Left upright of a hand-cranked wire stripper, 4,000 a year. Heights are from its foot, depths from the roller's axis (front positive), reach is past the inner face.

- Base and top plate: 198 mm apart, each with a central spigot 27.96 wide, 1 high, reaching 3. M6 screws at depths ±21, reach 6.5, enter 16 mm below and 14 above.
- Roller bearing: 32 x 9, pressed in flush at height 39; its inner ring needs backing during assembly.
- Blade carrier: central runner 27.9 wide, reaching 2.95; lands at height 66.2, slides to the top.
- Feed panel: tongue 7.8 thick, reaching 2.9, at depth 31, sliding the full height; an M6 screw clamps it at height 58.
- Blade axle: 8 mm, withdrawn at height 154.
- Guards: at depths ±40; M4 screws at height 103, reach 7.
- Size marks: heights 48, 55.5, 63, 70.5.
- Load: 400 N between bearing and top.

Everything that must line up sits on the inner face, so I mill the plate from 6061-T6 flat bar with that face open to the cutter.

It is 13 mm thick: the 9 mm bearing seat leaves a 4 mm floor to take thrust. A 25 mm hole through the floor lets a sleeve back the inner ring.

The carrier's guideway is 28 wide and 3 deep. It ends at height 66.2, with 6 mm corners left by the cutter, and that end is the carrier's stop. A separate 8 mm stub at the foot takes the base's spigot. The panel's groove is 8 wide and runs the full height.

The M6 end threads, 18 deep, lie clear of guideway and groove, where the plate keeps its full thickness and 3.5 mm of metal on each side. The clamp's thread has 10 mm behind the groove. A 9 mm hole lets the axle out. The size marks are milled 0.3 mm deep at the front edge.

The model, in OpenSCAD:

```openscad
// Left side plate.

$fn = 96;

PITCH = [[4, 0.7], [5, 0.8], [6, 1], [8, 1.25], [12, 1.75]];  // ISO metric coarse
CORE = [[4, 3.3], [5, 4.2], [6, 5], [8, 6.8], [12, 10.2]];  // tap drills
BASE_T = 16;
FRAME_D = 80;
INSIDE = 64;
SIDE_T = 13;
SIDE_H = 198;
TOP_Z = BASE_T + SIDE_H;
BOLT_Y = 42;
BOLT_THREAD = 18;
WAY_DEPTH = 3;  // of guideway and groove
WAY_W = 28;
WAY_R = 6;
SPIGOT_H = 1;
FOOT_WAY_H = 8;  // a stub of guideway that takes the base's spigot
SERVICE_HOLE = 9;  // the blade's axle is pushed out through it, with the carrier wound right up
GROOVE_W = 8;  // the panel's groove
GROOVE_Y = -31;
SHAFT_Z = 55;
CLAMP_Z = 74;
BEARING_W = 9;
SEAT_D = 31.99;  // bore (M6)
SEAT_THROUGH = 25;  // lets a sleeve back the inner ring while the shaft is pressed in
TICK_L = 6;
TICK_W = 1;
TICK_DEPTH = 0.3;
SCALE_Z = [for (k = [0:3]) 86.5 - 7.5 * k];
GUARD_THREAD = 11;
GUARD_SCREW_X = 39;
GUARD_SCREW_Z = 119;
ROOT_D = 21;
BLADE_Z = 100.5;
BLADE_D = 50;
CARRIER_TOP = 43;
RUNNER_END = 9;
SHOULDER_Z = BLADE_Z + CARRIER_TOP;
EDGE_GAP = 0.7;  // from the blade's edge to the root of the roller's groove, with the carrier on its stop; a 1.5 wire stands 1.8 high
// the blade's travel
DOWN = BLADE_Z - BLADE_D / 2 - EDGE_GAP - SHAFT_Z - ROOT_D / 2;
UP = TOP_Z - SPIGOT_H - SHOULDER_Z;
WAY_END_Z = BLADE_Z - DOWN - RUNNER_END;
eps = 0.01;

// Depth of the drilled hole under a blind thread.
function drilled(d, thread) = thread + 3 * lookup(d, PITCH);

// Cutter for a blind thread that goes down from the origin.
module tapped(d, thread) {
    translate([0, 0, -thread])
        cylinder(d = d, h = thread + eps);
    translate([0, 0, -drilled(d, thread)])
        cylinder(d = lookup(d, CORE), h = drilled(d, thread));
}

// Cutter from a profile in y and z, sunk into the inner face.
module sunk(depth) {
    translate([-depth, 0, 0])
        rotate([90, 0, 90])
            linear_extrude(depth + eps)
                children();
}

// Rounded rectangle, centred in x and standing on y = 0.
module way_profile(h) {
    translate([0, h / 2])
        offset(r = WAY_R)
            square([WAY_W - 2 * WAY_R, h - 2 * WAY_R], center = true);
}

module tick() {
    rotate([90, 0, 0])
        linear_extrude(TICK_DEPTH + eps)
            hull()
                for (end = [-1, 1])
                    translate([end * (TICK_L - TICK_W / 2), 0])
                        circle(d = TICK_W);
}

// The upright on the left. Its origin is the middle of the inner face's lower edge; the front is toward -y.
// Constants ending in _Z are heights from the base's underside, BASE_T below the plate's foot.
module side_plate() {
    difference() {
        translate([-SIDE_T, -FRAME_D / 2, 0])
            cube([SIDE_T, FRAME_D, SIDE_H]);

        sunk(SIDE_T + eps) {
            translate([0, SHAFT_Z - BASE_T])
                circle(d = SEAT_THROUGH);
            translate([0, BLADE_Z + UP - BASE_T])
                circle(d = SERVICE_HOLE);
        }
        sunk(BEARING_W)
            translate([0, SHAFT_Z - BASE_T])
                circle(d = SEAT_D);
        sunk(WAY_DEPTH) {
            translate([0, WAY_END_Z - BASE_T])
                way_profile(SIDE_H);
            translate([0, -FOOT_WAY_H])
                way_profile(2 * FOOT_WAY_H);
            translate([GROOVE_Y - GROOVE_W / 2, -eps])
                square([GROOVE_W, SIDE_H + 2 * eps]);
        }

        for (way = [-1, 1]) {
            translate([-SIDE_T / 2, way * BOLT_Y / 2, 0])
                rotate([180, 0, 0])
                    tapped(6, BOLT_THREAD);
            translate([-SIDE_T / 2, way * BOLT_Y / 2, SIDE_H])
                tapped(6, BOLT_THREAD);
            translate([INSIDE / 2 - GUARD_SCREW_X, way * FRAME_D / 2, GUARD_SCREW_Z - BASE_T])
                rotate([-90 * way, 0, 0])
                    tapped(4, GUARD_THREAD);
        }
    }
}

difference() {
    side_plate();
    sunk(SIDE_T + eps)
        translate([GROOVE_Y, CLAMP_Z - BASE_T])
            circle(d = 6);
    for (z = SCALE_Z)
        translate([0, TICK_DEPTH - FRAME_D / 2, z - BASE_T])
            tick();
}
```
